A large fan draws air through a round sheet-metal mouth, 976 mm in inside diameter. A flat guard closes the mouth, and mechanics remove it to reach the rotor. Design the part just inside the rim that the guard is fastened to.

The guard is a 5 mm disc of 972 mm diameter. It has eight 6.6 mm holes on a 940 mm circle, and stiffening ribs that reach 25 mm into the mouth and end at a radius of 456 mm.

Six small steel lugs will be welded to your part's inner face to fasten it to the mouth. They take up the outermost 8 mm of the radius, at every 60°; two of them, opposite each other, line up with guard holes.

The air stream presses the guard inward with less than 500 N. The part is constantly wet. We build 30 fans a year.

The ribs and the mouth leave a band between radii of 456 and 488 mm. The ring fills it from 458 to 487.5 mm, so it clears the ribs by 2 mm and slips into the mouth with 0.5 mm of play all round. Thin sheet mouths are never quite round, and that play lets it go in.

Eight M6 threads lie on the 940 mm circle. Where a thread meets a lug, 7 mm of metal remain between them. The ring is 6 mm thick, one screw diameter of thread, so an M6 × 12 screw through the 5 mm guard uses all of it.

The load is small, as the air presses the guard onto the ring and the screws only keep it there.

It is laser cut in one piece from 304 plate and tapped. Stainless steel keeps the threads free of rust in a wet duct and welds to the lugs.

The model, in build123d:

```python
"""Guard ring."""

import math
from build123d import *

BELL_R = 488
GUARD_RING_T = 6
GUARD_RING_W = 30
GUARD_SCREWS = 8
GUARD_PCD = 2 * BELL_R - GUARD_RING_W - 6
GUARD_RING_PLAY = 0.5


def polar(r, angle, z=0):
    return Vector(r * math.cos(math.radians(angle)), r * math.sin(math.radians(angle)), z)


def bolt_circle(d, count, start=0):
    return [tuple(polar(d / 2, start + 360 * k / count))[:2] for k in range(count)]


def holes(points, d):
    """Round holes in the open sketch."""
    with Locations(*points):
        Circle(d / 2, mode=Mode.SUBTRACT)


with BuildPart() as ring:
    with BuildSketch():
        Circle(BELL_R - GUARD_RING_PLAY)
        Circle(BELL_R - GUARD_RING_W, mode=Mode.SUBTRACT)
        holes(bolt_circle(GUARD_PCD, GUARD_SCREWS), 6)
    extrude(amount=GUARD_RING_T)

result = ring.part
```
